Please design the road wheel for a small indoor toy robot of 163 g that runs on two of them. Measure everything from the gearbox's outer face, along the axle.

The nylon output shaft sticks out 9 mm. It is 5.4 mm round with two flats 3.7 mm apart, which start at 0.5 mm and taper by 0.6 degrees toward the tip. Its end has a 1.8 mm pilot hole, 7 mm deep. The tread is a bought rubber O-ring, 32 mm bore and 3 mm cord. It must end up 40 mm across, with its centre 10.6 mm out. Frame screws stand 3.4 mm proud of the gearbox, from 19 mm off the axle outward, and a 4 mm peg stands 2 mm proud, 11 mm off the axle.

The drive gives 30 N mm at most, in both directions. A child fits the wheel with a small screwdriver, and it must not work loose. We need 60,000 a year.

At 60,000 a year an ABS moulding pays for its tool, including two slides that form the tyre's groove.

The groove's floor is 34 mm across, which stretches the ring by 6 %. The 36 mm rim leaves the groove 1 mm deep and 1.5 mm of plastic under it.

The hub starts 1 mm off the gearbox, so it can't rub. Its bore follows the shaft's flats with 0.1 mm of play and the same 0.6 degree taper, 8 mm deep. At 30 N mm the flats press with about 11 N, which is little for ABS.

A 2.2 x 10 tapping screw goes through the outer boss and reaches 4.8 mm into the shaft's pilot. Its head sits in a 0.6 mm recess.

The rim overhangs toward the gearbox but starts 8.3 mm from it, well clear of the frame screws. Web and boss are 1.5 mm thick, with six 1 mm ribs behind the boss's face. The hub is 3.1 mm thick round the screw, where a slight sink may show.

CAD program (build123d, mm):

```python
"""Wheel: z runs outward from the hub's inner end, which lies 1 mm off the gearbox's outer face."""

import math
from build123d import *

DRAFT = 0.6  # degrees, on moulded walls
LEAN = math.tan(math.radians(DRAFT))
ROOT_R = 0.4
UP = (Align.CENTER, Align.CENTER, Align.MIN)
DOWN = (Align.CENTER, Align.CENTER, Align.MAX)
SHAFT_D, SHAFT_FLATS, SHAFT_OUT = 5.4, 3.7, 9  # TT gear motor's output shaft
TYRE_BORE, TYRE_CORD = 34, 3  # O-ring 32 x 3, as stretched by 6 % into its groove
WHEEL_D, RIM_W, TYRE_AT, WHEEL_L = 36, 4.6, 9.6, 13.8
WHEEL_BOSS, WHEEL_HUB, WHEEL_GAP = 22, 8.6, 1
WHEEL_WALL, RIM_BORE, WHEEL_RIBS, WHEEL_RIB = 1.5, 31, 6, 1
WHEEL_SCREW_D = 2.2
WHEEL_SCREW_HEAD = (4.2, 1.8)
WHEEL_SCREW_SINK = 0.6


def core_pin(tip, length):
    """A cored hole that narrows along +z to that diameter."""
    with BuildPart() as pin:
        Cone(tip / 2 + LEAN * length, tip / 2, length, align=UP)
    return pin.part


def flatted(diameter, flats):
    """A circle with two flats that face +y and -y."""
    with BuildSketch() as outline:
        Circle(diameter / 2)
        Rectangle(diameter + 1, flats, mode=Mode.INTERSECT)
    return outline.sketch


rim_in, rim_out = TYRE_AT - RIM_W / 2, TYRE_AT + RIM_W / 2
web, dish = rim_out - WHEEL_WALL, WHEEL_L - WHEEL_WALL
hub, boss, bore = WHEEL_HUB / 2, WHEEL_BOSS / 2, RIM_BORE / 2
with BuildPart() as wheel:
    with BuildSketch(Plane.XZ) as section:
        Polygon((0, 0), (hub - LEAN * dish, 0), (hub, dish), (boss - WHEEL_WALL - 0.1, dish), (boss - WHEEL_WALL, web), (bore - 0.1, web), (bore, rim_in), (WHEEL_D / 2, rim_in), (WHEEL_D / 2, rim_out), (boss, rim_out), (boss - 0.1, WHEEL_L), (0, WHEEL_L), align=None)
        fillet(section.vertices().group_by(Axis.Y)[-1].sort_by(Axis.X)[-1], 0.6)
        fillet(section.vertices().filter_by(lambda v: rim_in < v.Y < WHEEL_L and hub - 0.1 < v.X < bore), ROOT_R)
        with Locations(((TYRE_BORE + TYRE_CORD) / 2, TYRE_AT)):  # groove for the O-ring
            Circle(TYRE_CORD / 2, mode=Mode.SUBTRACT)
    revolve(axis=Axis.Z)
    with BuildSketch(Plane.XY.offset(web + 0.3)):  # ribs in the dish
        with PolarLocations((hub + boss - WHEEL_WALL) / 2, WHEEL_RIBS):
            Rectangle(boss - WHEEL_WALL - hub + 1, WHEEL_RIB)
    extrude(amount=dish - web, taper=-2 * DRAFT)
    extrude(flatted(SHAFT_D + 0.1, SHAFT_FLATS + 0.1), SHAFT_OUT - WHEEL_GAP, taper=DRAFT, mode=Mode.SUBTRACT)  # TT output shaft
    chamfer(wheel.faces().sort_by(Axis.Z)[0].inner_wires()[0].edges(), 0.4)
    add(core_pin(WHEEL_SCREW_D + 0.2, WHEEL_L), mode=Mode.SUBTRACT)
    with Locations((0, 0, WHEEL_L)):
        Cylinder(WHEEL_SCREW_HEAD[0] / 2 + 0.15, WHEEL_SCREW_SINK, align=DOWN, mode=Mode.SUBTRACT)

result = wheel.part
```
